- Carries a cleaning robot's electronics, and the load when two hands lift it. 3,000 a year; no press tools.
- Datum: floor under the drive axle's middle; y rearward, z up.
- Side grips: backs at x ±240, M4 screws at y 2 and 42, z 187. Each takes 100 N upward, as far out as x 281.
- Supports at z 104: (±224, -12), (±224, 62), (±28, 94), screws of 3.5 mm.
- Boards: 170 × 110 at (-124, 45), holes 158 × 98 apart, plus props at (-119, 84) and (-134, -4); 100 × 60 at (120, 70), holes 92 × 52 apart.
- A suction hose, 54 across, passes at (0, -26).
- Wheel cables need a 32 mm grommet (40 mm hole) at (10, 50).
- A battery bay starts at y 112.

The lifting load comes in at both sides and has to cross to the supports, so one sheet runs from grip to grip. Galvanised steel, 1.9 mm thick, is cut by laser and needs two bends and no paint.

The ends turn up at x ±240 to z 200, behind the grips. Clinch nuts in them take the M4 screws, because nobody can hold a nut there. The worst section is the row of support screws at x 224: 100 N × 57 mm over 97 mm of sheet gives 5,700 / 58 = 98 MPa. DX51D typically yields above 200.

The ears are 96 mm wide, from y -24 to 72. Between them the floor runs back to y 106, just short of the battery bay. A notch 64 wide lets the hose through. Ten 4.2 mm holes take pressed-in standoffs for the boards, and the six support holes have the same diameter.

The model, in CadQuery:

```python
"""Tray. It carries the boards, and its ends take the load of the side grips."""

import cadquery as cq

CLINCH_HOLE = 5.4
SHEET = 1.9  # steel sheet; also its inside bend radius
SIDES = (1, -1)  # left, right
GRIP_Z = 187
GRIP_BACK = 240
GRIP_SCREWS = (2, 42)
TRAY_Z, TRAY_Y, TRAY_EAR_TOP = 104, (-24, 106), 200
TRAY_SCREWS, TRAY_TOWERS = ((224, -12), (224, 62)), ((-28, 94), (28, 94))
BOARD_AT = (-124, 45)
BOARD_PITCH = (158, 98)
BOARD_PROPS = ((5, 39), (-10, -49))
COMPUTER_AT = (120, 70)
COMPUTER_PITCH = (92, 52)


def both_sides(*spots):
    return [(s * x, y) for s in SIDES for x, y in spots]


def corners(at, pitch):
    return [(at[0] + a * pitch[0] / 2, at[1] + b * pitch[1] / 2) for a in SIDES for b in SIDES]


def channel(half, deep, length):
    """Sheet bent to a U: its back lies on z = 0, its legs reach to deep."""
    outer = cq.Workplane("XY").box(2 * half, length, deep, centered=(True, False, False)).edges("|Y and <Z").fillet(2 * SHEET)
    inner = (
        cq.Workplane("XY", origin=(0, 0, SHEET))
        .box(2 * (half - SHEET), length, deep, centered=(True, False, False))
        .edges("|Y and <Z")
        .fillet(SHEET)
    )
    return outer.cut(inner)


TRAY_EAR_BACK, TRAY_STEP, TRAY_NOTCH = 72, 214, (32, 6)
GROMMET_AT, GROMMET = (10, 50), (32, 40, 48, 2.2)  # bore, hole, flange and its thickness; the wheels' cables come up through it
BOARD_SCREWS = corners(BOARD_AT, BOARD_PITCH) + [(BOARD_AT[0] + x, BOARD_AT[1] + y) for x, y in BOARD_PROPS]
STANDOFFS, STANDOFF_D = BOARD_SCREWS + corners(COMPUTER_AT, COMPUTER_PITCH), 4.2
TRAY_HOLES = STANDOFFS + both_sides(*TRAY_SCREWS) + list(TRAY_TOWERS)


def tray_outline(half):
    """The tray's plan, with its ends so far out."""
    side = [(TRAY_NOTCH[0], TRAY_NOTCH[1]), (TRAY_NOTCH[0], TRAY_Y[0]), (half, TRAY_Y[0]), (half, TRAY_EAR_BACK), (TRAY_STEP + 14, TRAY_EAR_BACK), (TRAY_STEP, TRAY_Y[1])]
    return side + [(-x, y) for x, y in side[::-1]]


plan = (
    cq.Workplane("XY", origin=(0, 0, TRAY_Z - 1))
    .polyline(tray_outline(GRIP_BACK + 5))
    .close()
    .extrude(TRAY_EAR_TOP - TRAY_Z + 2)
)
floor = cq.Workplane("XY", origin=(0, 0, TRAY_Z))
grip_holes = (
    cq.Workplane("YZ")
    .pushPoints([(y, GRIP_Z) for y in GRIP_SCREWS])
    .circle(CLINCH_HOLE / 2)
    .extrude(250, both=True)
)

tray = (
    channel(GRIP_BACK, TRAY_EAR_TOP - TRAY_Z, TRAY_Y[1] - TRAY_Y[0])
    .translate((0, TRAY_Y[0], TRAY_Z))
    .intersect(plan)
    .cut(floor.pushPoints([GROMMET_AT]).circle(GROMMET[1] / 2).extrude(3))
    .cut(floor.pushPoints(TRAY_HOLES).circle(STANDOFF_D / 2).extrude(3))
    .cut(grip_holes)
)

result = tray
```
